Please design the arm that the inner shaft of a vacuum wafer robot turns. Measure from the hub axis, with x along the arm and z = 0 on the face away from the drive.

The shaft ends at z = 27.5. It is 31 mm across, with four M4 threads on a 21 mm circle at 45° and every 90° on, and 4 mm pins on that circle at 0° and 90°. Around it turns another arm's ring, 35.5 mm in the bore and 120 mm across, from z = 18.5 up. That ring's four M4 bolts, on a 46.5 mm circle at 30°, 150°, 210° and 330°, must be reached through our part with the arms in line; their washers are 8 mm. The two arms close to 30° apart on either side.

At x = 370 an elbow post enters from z = 0 with a flange 30 across and 10 high, held by four M4 on a 20 mm circle. Stop blocks bolt on at y = ±20, with M5 at x = 174 and 194, z = 18. An alignment fixture's 5 mm pins enter from z = 0 at x = 67, 106 and 150, y = 0. Expect 10.5 N m of bending, 9 N m of torque, 120 °C and 200 a year. Keep it light and stiff; we have no dies.

The shaft's end lies inside another ring, so the part has to reach up to it. A boss 34.5 mm across rises through the 35.5 mm bore and leaves 0.5 mm all round. Its top has a recess 31 mm across and 1 mm deep that centres the shaft. The M4 screws come from the open face in seats 12 mm deep, and the two pin holes allow one position only.

The ring is 17.5 mm thick, 1 mm short of its neighbour. Six 8.5 mm holes on the 46.5 mm circle pass the other ring's bolts and washers.

All of it is milled from one piece of 6061-T6, which needs no tooling. The beam is 40 × 40 mm, pocketed 36 mm deep in a lattice with 1.9 mm ribs over a 4 mm floor. Two pockets stop at 17 mm, above the stop blocks' M5 threads. The pockets stay open, so they can't hold gas. A 6 mm web above the post's seat takes its four screws.

The model, in CadQuery:

```python
"""Left upper arm."""

from math import cos, radians, sin, tan
import cadquery as cq

UPPER_ARM = 370
STOP_ANGLE = 15  # between an upper arm and the line of travel when the stop blocks meet
LEAD_IN = 0.5
EDGE = 0.3
REAM_STOCK, REAM_RUNOUT = 0.2, 0.5
CLEAR = {2.5: 2.7, 3: 3.4, 4: 4.5, 5: 5.5}
HUB_D = 120
DISC_T = 24
CONTACT_H = 0.5
SHAFT_CIRCLE = 46.5
SHAFT_BOLT_SEAT_D = 8.5
BOSS_D, BOSS_PILOT_D, BOSS_PILOT_DEPTH = 34.5, 31, 1  # seat for the drive's inner shaft
SHAFT_STEP = 37  # from the outer shaft's face to the inner shaft's
INNER_CIRCLE, INNER_BOLT_ANGLES, INNER_SEAT_D, INNER_SEAT_DEPTH = 21, range(45, 360, 90), 8, 12
INNER_DOWEL_D, INNER_DOWEL_ANGLES = 4, (0, 90)  # ISO 2338 pins, uneven so that the shaft goes on one way only
ACCESS_ANGLES = range(30, 360, 60)
BEAM_W, BEAM_H, LEFT_RING_H, ROOT_R = 40, 40, 17.5, 15
NOSE_X, NOSE_R, NOSE_BLEND_R = 58, 4.5, 20
BEAM_LATTICE, BEAM_FIRST, BEAM_CELLS = (43.5, 27, 5.5, 1.9, 17.8), 99.5, 6
BEAM_POCKET_DEPTH, FLOOR_R = 36, 1
BEAM_DIAMONDS = [BEAM_FIRST + k * BEAM_LATTICE[0] for k in range(BEAM_CELLS)]
BEAM_TRIANGLES = [x + BEAM_LATTICE[0] / 2 for x in BEAM_DIAMONDS]
WING_CELL, WING_CELL_DEPTH = BEAM_TRIANGLES[1], 17  # these triangles stop above the stop blocks' screws
ELBOW_POCKET_D, ELBOW_WEB = 32, 6
FIXTURE_D, FIXTURE_DEPTH = 5, 6  # holes in the smooth faces, for the alignment fixture's pins
LEFT_FIXTURE = (67, 106, 150)
WING_X = 184
WING_Z = 18
WING_SCREWS = (-10, 10)
WING_THREAD = 18
FLANGE_D, FLANGE_H, FLANGE_CIRCLE, FLANGE_ANGLES = 30, 10, 20, range(45, 360, 90)  # elbow post
BOSS_TOP = BEAM_H + DISC_T + CONTACT_H - SHAFT_STEP + BOSS_PILOT_DEPTH
ELBOW_POCKET_DEPTH = BEAM_H - FLANGE_H - ELBOW_WEB


def on_circle(d, angles):
    return [(d / 2 * cos(radians(a)), d / 2 * sin(radians(a))) for a in angles]


def diamond(lattice, depth):
    _, side, r, _, _ = lattice
    return (
        cq.Workplane("XY")
        .rect(side, side)
        .extrude(-depth)
        .edges("|Z")
        .fillet(r)
        .edges("<Z")
        .fillet(FLOOR_R)
        .rotate((0, 0, 0), (0, 0, 1), 45)
    )


def triangle(lattice, side, depth):
    """The pocket that the crossed ribs leave between two diamonds, on that side of the link."""
    pitch, square, r, rib, reach = lattice
    apex = (square / 2 + rib) / sin(radians(45)) - pitch / 2
    return (
        cq.Workplane("XY")
        .polyline([(0, side * apex), (reach - apex, side * reach), (apex - reach, side * reach)])
        .close()
        .extrude(-depth)
        .edges("|Z")
        .fillet(r)
        .edges("<Z")
        .fillet(FLOOR_R)
    )


def ring(height):
    """An upper arm at the level of its own ring."""
    beam = cq.Workplane("XY").center(UPPER_ARM / 2, 0).slot2D(UPPER_ARM + BEAM_W, BEAM_W).extrude(height)
    return (
        cq.Workplane("XY")
        .circle(HUB_D / 2)
        .extrude(height)
        .union(beam)
        .edges("|Z")
        .edges("<X")
        .fillet(ROOT_R)
    )


def nose(height):
    """An upper arm at the level of the other's ring: pointed, so that the arms close to their stop."""
    shoulder = NOSE_X + BEAM_W / 2 / tan(radians(2 * STOP_ANGLE))
    shoulders = cq.selectors.BoxSelector((shoulder - 1, -BEAM_W, 0), (shoulder + 1, BEAM_W, height))
    return (
        cq.Workplane("XY")
        .moveTo(NOSE_X, 0)
        .lineTo(shoulder, -BEAM_W / 2)
        .lineTo(UPPER_ARM, -BEAM_W / 2)
        .threePointArc((UPPER_ARM + BEAM_W / 2, 0), (UPPER_ARM, BEAM_W / 2))
        .lineTo(shoulder, BEAM_W / 2)
        .close()
        .extrude(height)
        .edges("|Z")
        .edges(shoulders)
        .fillet(NOSE_BLEND_R)
        .edges("|Z")
        .edges("<X")
        .fillet(NOSE_R)
    )


arm = nose(BEAM_H).union(ring(LEFT_RING_H))

# seat of the elbow post
arm = (
    arm.cut(cq.Workplane("XY", origin=(UPPER_ARM, 0, 0)).circle(FLANGE_D / 2).extrude(FLANGE_H))
    .edges(cq.selectors.NearestToPointSelector((UPPER_ARM, 0, 0)))
    .chamfer(LEAD_IN)
)
elbow = cq.Workplane("XY", origin=(UPPER_ARM, 0, BEAM_H))
arm = arm.cut(elbow.circle(ELBOW_POCKET_D / 2).extrude(-ELBOW_POCKET_DEPTH))
arm = arm.cut(
    cq.Workplane("XY", origin=(UPPER_ARM, 0, 0))
    .pushPoints(on_circle(FLANGE_CIRCLE, FLANGE_ANGLES))
    .circle(CLEAR[4] / 2)
    .extrude(BEAM_H)
)

# lattice beam
for x in BEAM_DIAMONDS:
    arm = arm.cut(diamond(BEAM_LATTICE, BEAM_POCKET_DEPTH).translate((x, 0, BEAM_H)))
for x in BEAM_TRIANGLES:
    depth = WING_CELL_DEPTH if x == WING_CELL else BEAM_POCKET_DEPTH
    for side in (1, -1):
        arm = arm.cut(triangle(BEAM_LATTICE, side, depth).translate((x, 0, BEAM_H)))

# threads for the stop blocks
for side in (1, -1):
    arm = arm.cut(
        cq.Workplane("XZ", origin=(WING_X, side * BEAM_W / 2, WING_Z))
        .pushPoints([(x, 0) for x in WING_SCREWS])
        .circle(5 / 2)
        .extrude(side * WING_THREAD)
    )

# reamed holes for the fixture
fixture = cq.Workplane("XY").pushPoints([(x, 0) for x in LEFT_FIXTURE])
arm = arm.cut(fixture.circle(FIXTURE_D / 2).extrude(FIXTURE_DEPTH))
fixture = cq.Workplane("XY").pushPoints([(x, 0) for x in LEFT_FIXTURE])
arm = arm.cut(fixture.circle((FIXTURE_D - REAM_STOCK) / 2).extrude(FIXTURE_DEPTH + REAM_RUNOUT))

boss = (
    cq.Workplane("XY")
    .circle(BOSS_D / 2)
    .extrude(BOSS_TOP)
    .faces(">Z")
    .workplane()
    .hole(BOSS_PILOT_D, BOSS_PILOT_DEPTH)
    .faces(">Z")
    .edges()
    .chamfer(EDGE)
)
arm = arm.union(boss)
arm = arm.cut(
    cq.Workplane("XY")
    .pushPoints(on_circle(INNER_CIRCLE, INNER_DOWEL_ANGLES))
    .circle(INNER_DOWEL_D / 2)
    .extrude(BEAM_H)
)
arm = arm.cut(  # the outer shaft's bolts go in through these
    cq.Workplane("XY")
    .pushPoints(on_circle(SHAFT_CIRCLE, ACCESS_ANGLES))
    .circle(SHAFT_BOLT_SEAT_D / 2)
    .extrude(BEAM_H)
)
arm = (
    arm.faces("<Z")
    .workplane(origin=(0, 0, 0))
    .pushPoints(on_circle(INNER_CIRCLE, INNER_BOLT_ANGLES))
    .cboreHole(CLEAR[4], INNER_SEAT_D, INNER_SEAT_DEPTH)
)

result = arm
```
